Each drive of a toy-sized robot car hangs under a 3 mm acrylic deck, held between two of these, one on each side. Design the bracket; 160,000 a year, for a cheap product.

Take the point midway between the drive's two M3 screws as datum. The screws are 17.5 mm apart, one above the other, and clamp bracket, drive and bracket together. The deck's underside is 12.2 mm above the datum and its top 15.2 mm. The inner bracket's opening in the deck is 11.65 x 3.6 mm, long side along the car; the outer one's is a notch in the deck's edge, as long but only 1.6 mm deep, and the outer bracket stands 1.7 mm out past that edge. The drive's own ribs must be held up against the deck.

When someone leans on a wheel, the inner bracket is pulled down with about 24 N. A pip on the drive's face begins 7.2 mm to one side of the datum. To keep the car's ground clearance, nothing may reach more than 15.5 mm below it. Dry rooms only.

The pull is straight down through a slot, so a flat T does the job: the head lies on the deck and the stem hangs through. Nothing needs bending, and the part is laser-cut from 3 mm black acrylic sheet without tooling.

The stem is 11.5 mm wide, 0.15 mm less than the opening, and passes the pip by about 1.5 mm. The head is 15.5 mm wide and 5 mm high, so each shoulder bears on about 1.9 mm of deck. At the outer bracket only 1.3 mm of the thickness lies on the deck; even the inner one's 24 N would press there with just 5 MPa.

The screw holes are slots, 4 mm high and 3.3 mm wide. The head can then be set down tight on the deck before the screws clamp, with 0.5 mm each way for the tolerances. Beside a hole, 2 x 4.1 x 3 mm of material carries 24 N at 1 MPa. The foot ends 13 mm below the datum, which leaves 2.25 mm under the lower slot. Acrylic cracks when squeezed hard, so the screws must be driven lightly.

The model, in OpenSCAD:

```openscad
// Motor bracket. T bracket, origin between its holes; the head's shoulders lie on the deck.

$fn = 96;
eps = 0.01;

WHEEL_D = 65;
AXLE_Z = WHEEL_D / 2;
DECK_T = 3;
BRACKET_T = 3;
BRACKET_W = 11.5;
BRACKET_HEAD = [15.5, 5];
BRACKET_R = 1.5;
BRACKET_SLOT = [4, 3.3];    // slotted holes: the head is set down tight on the deck
BRACKET_FOOT = 13;          // from between its holes to its lower end
CASE_H = 23;
SEAT_H = 0.7;
MOUNT_PITCH = 17.5;
LOWER_Z = AXLE_Z + CASE_H / 2 + SEAT_H;
LOWER_TOP = LOWER_Z + DECK_T;

shoulder = LOWER_TOP - AXLE_Z;

// Plate from y = 0 up, with its two far corners rounded
module tab(size, r) {
    hull() {
        translate([-size[0] / 2, 0])
            square([size[0], size[1] / 2]);
        for (side = [-1, 1])
            translate([side * (size[0] / 2 - r), size[1] - r])
                circle(r);
    }
}

// Upright slot, size = [overall length, width]
module slot(size) {
    hull()
        for (side = [-1, 1])
            translate([0, side * (size[0] - size[1]) / 2])
                circle(d = size[1]);
}

module plan() {
    translate([0, shoulder]) {
        tab(BRACKET_HEAD, BRACKET_R);
        mirror([0, 1])
            tab([BRACKET_W, shoulder + BRACKET_FOOT], BRACKET_R);
    }
}

difference() {
    linear_extrude(BRACKET_T)
        plan();
    for (side = [-1, 1])
        translate([0, side * MOUNT_PITCH / 2, -eps])
            linear_extrude(BRACKET_T + 2 * eps)
                slot(BRACKET_SLOT);
}
```
